A delivery robot's scanner looks out through a gap between its base and its body, and four of these posts hold the body up across that gap. Each stands between two 5 mm steel plates whose facing sides are 42 mm apart, on 9 mm holes in both. The posts are at x 16, y ±147 and x 134, y ±136 mm from the robot's centre, inside slim fairings that leave room for 20 mm across at most. When a guest leans on the head with 300 N, one post can see about 450 N of compression and another about 190 N of tension. Technicians undo the joint from below to lift the body off. At 1,000 robots a year that makes 4,000 posts.

Strength hardly matters here: 450 N over 151 mm² of steel is 3 MPa. What counts is that four posts are equally long and their ends square, since they set the body level, and that the joints stay tight when the body is rocked.

So the post is a plain 16 mm bar, 42 mm long, with an M8 thread 15 mm deep in each end. The diameter leaves a ring 3 mm wide to clamp against the plate round its 9 mm hole, and stays inside the fairing's 20 mm.

Free-cutting steel suits a part that is all facing, drilling and tapping. On so short a post the tapping drill goes right through, which saves a second drilling and lets chips out. Both ends are alike and chamfered 0.5 mm, so it cannot be fitted upside down. Zinc plating protects it.

CAD program (CadQuery, mm):

```python
"""Slot post, drawn about its own axis with its lower end at z = 0; DECK_Z and UPPER_Z are heights in the robot."""

import cadquery as cq

DECK_Z = 203
DECK_T = 5
UPPER_Z = 250
DECK_TOP = DECK_Z + DECK_T
COLUMN_D = 16
TAP_DEPTH = 15

d = COLUMN_D
length = UPPER_Z - DECK_TOP
thread = 8

core = thread - 1.2
result = (
    cq.Workplane("XY")
    .circle(d / 2)
    .extrude(length)
    .edges("%CIRCLE")
    .chamfer(0.5)
    .faces(">Z")
    .workplane()
    .hole(core)
    .faces(">Z")
    .workplane()
    .hole(thread, TAP_DEPTH)
    .faces("<Z")
    .workplane()
    .hole(thread, TAP_DEPTH)
)
```
